- Rests a 145 g head magnifier on the forehead and joins its two temple pivots.
- Datum: the pivot axis. The band's inner faces at the pivots are 156 mm apart.
- Each pivot is a 6 mm rivet shoulder. A 12 mm washer, 1 mm thick, bears on the inner face with 60 N, and the rivet's tail stands 0.7 mm beyond it. Neither may touch the skin.
- Outside lies a strap end 21 mm wide.
- Heads measure 530 to 610 mm round. The forehead should come about 65 mm ahead of the axis.
- A hood lip swings round the axis at 78 mm.
- Worn for hours, against sweat and skin oil.
- 100,000 needed yearly.

The band must bend to many heads and not mind sweat, which suits polypropylene. I mould it in its curve, 1.5 mm thick and 28 mm wide to spread the load on the forehead.

Its inner face measures 217 mm from pivot to pivot. I estimate that this puts the forehead 64 to 65 mm ahead of the axis, clear of the swinging lip; a trial on heads should confirm it. Toward each pivot the band narrows to the strap's 21 mm and ends in a half round, with a 6.3 mm hole.

Inside each end is a 20 mm cup, 2.2 mm deep. Washer and rivet tail take up 1.7 mm, so they stay 0.5 mm below the smooth rim. The pocket is open toward one edge of the band, so the mould's core can draw out.

The model, in FreeCAD:

```python
"""Forehead band."""

from math import cos, radians, sin, tan

import FreeCAD as App
import Part
from FreeCAD import Vector

EAR_X = 84
EAR_T = 3
EAR_R = 10.5
PIVOT_HOLE = 6.3
PLAY = 0.2
STRIP_T, LEAD, SIDE_ANGLE, FLAT, SHOULDER_R = 1.5, EAR_R, 40, 2, 6
STRAP_X = EAR_X - EAR_T - STRIP_T
BAND_X, BAND_R = STRAP_X - STRIP_T, 20  # the band keeps the forehead 65 ahead of the rivets, clear of the hood's lip
BAND_W, BAND_NECK, BAND_TAPER, BAND_DRAFT = 28, 14, 30, 0.8
CUP_D, CUP_BORE, CUP_H, CUP_RIM, CUP_DRAFT = 20, 12.8, 2.2, 2, 0.6  # keeps washer and rivet off the temple
INNER_W = 36

ORIGIN = Vector(0, 0, 0)
X, Y, Z = Vector(1, 0, 0), Vector(0, 1, 0), Vector(0, 0, 1)
MIDDLE = Vector(-BAND_X, 0, 0)


def section(x, y, angle):
    """The strip's drafted cross-section, with its inner face at x, y and the strip turned by angle from +y toward -x."""
    a = radians(angle)
    inset = BAND_W / 2 * tan(radians(BAND_DRAFT))
    outline = [
        (0, 0),
        (inset, -BAND_W / 2),
        (STRIP_T - inset, -BAND_W / 2),
        (STRIP_T, 0),
        (STRIP_T - inset, BAND_W / 2),
        (inset, BAND_W / 2),
        (0, 0),
    ]
    return Part.Face(Part.makePolygon([Vector(x + u * cos(a), y + u * sin(a), v) for u, v in outline]))


a = radians(SIDE_ANGLE)
side_x, side_y = -BAND_R * (1 - cos(a)), LEAD + BAND_R * sin(a)
front_x, front_y = side_x - FLAT * sin(a), side_y + FLAT * cos(a)
wide = (BAND_X + front_x) / cos(a)

lead = section(0, LEAD, 0).extrude(Vector(0, -(LEAD + EAR_R + 1), 0))
side = section(0, LEAD, 0).revolve(Vector(-BAND_R, LEAD, 0), Z, SIDE_ANGLE)
flat = section(side_x, side_y, SIDE_ANGLE).extrude(Vector(-FLAT * sin(a), FLAT * cos(a), 0))
front = section(front_x, front_y, SIDE_ANGLE).revolve(
    Vector(-BAND_X, front_y - wide * sin(a), 0), Z, 180 - 2 * SIDE_ANGLE
)
half = lead.multiFuse([side, flat]).removeSplitter()
strip = half.multiFuse([front, half.mirror(MIDDLE, X)]).removeSplitter()

# what is cut from the strip's ends to round them and shape the shoulders
scrap_x = 2 * STRIP_T
end = Part.Arc(
    Vector(scrap_x, -EAR_R, 0),
    Vector(scrap_x, -EAR_R * cos(radians(45)), EAR_R * sin(radians(45))),
    Vector(scrap_x, 0, EAR_R),
).toShape()
outline = Part.makePolygon(
    [
        Vector(scrap_x, y, z)
        for y, z in [
            (0, EAR_R),
            (BAND_NECK, EAR_R),
            (BAND_TAPER, BAND_W / 2),
            (BAND_TAPER + 4, BAND_W / 2),
            (BAND_TAPER + 4, INNER_W),
            (-INNER_W, INNER_W),
            (-INNER_W, 0),
            (-EAR_R, 0),
        ]
    ]
)
scrap = Part.Face(Part.Wire([end] + outline.Edges)).extrude(Vector(-3 * BAND_X, 0, 0))
shoulders = [
    Vector(scrap_x - 1.5 * BAND_X, BAND_NECK, EAR_R),
    Vector(scrap_x - 1.5 * BAND_X, BAND_TAPER, BAND_W / 2),
]
scrap = scrap.makeFillet(
    SHOULDER_R, [e for e in scrap.Edges if any(e.CenterOfMass.isEqual(p, 1e-3) for p in shoulders)]
)
scrap = scrap.fuse(scrap.mirror(ORIGIN, Z)).removeSplitter()
pivot = Part.makeCylinder(PIVOT_HOLE / 2, 3 * BAND_X, Vector(scrap_x, 0, 0), Vector(-1, 0, 0))

pocket = CUP_BORE / 2
dome = Part.Face(
    Part.makePolygon(
        [
            Vector(STRIP_T / 2, 0, 0),
            Vector(STRIP_T / 2, 0, CUP_D / 2),
            Vector(-0.5, 0, CUP_D / 2),
            Vector(-CUP_H, 0, pocket + CUP_RIM),
            Vector(-CUP_H - 0.3, 0, 0),
            Vector(STRIP_T / 2, 0, 0),
        ]
    )
).revolve(ORIGIN, X, 360)
rim = [e for e in dome.Edges if e.CenterOfMass.isEqual(Vector(-CUP_H, 0, 0), 1e-3)]
dome = dome.makeFillet(1.5, rim)

# the washer's pocket is open at one side, for the mould
seat = Part.Arc(Vector(0, -pocket, 0), Vector(0, 0, -pocket), Vector(0, pocket, 0)).toShape()
opening = Part.makePolygon(
    [
        Vector(0, pocket, 0),
        Vector(0, pocket + PLAY, CUP_D),
        Vector(0, -pocket - PLAY, CUP_D),
        Vector(0, -pocket, 0),
    ]
)
washer = Part.Face(Part.Wire([seat] + opening.Edges)).extrude(Vector(-2 * CUP_H, 0, 0))
washer.rotate(ORIGIN, Y, CUP_DRAFT)
cup = dome.cut(washer)

band = strip.multiFuse([cup, cup.mirror(MIDDLE, X)]).cut(scrap).cut(pivot).removeSplitter()

result = band
Part.show(result)
```
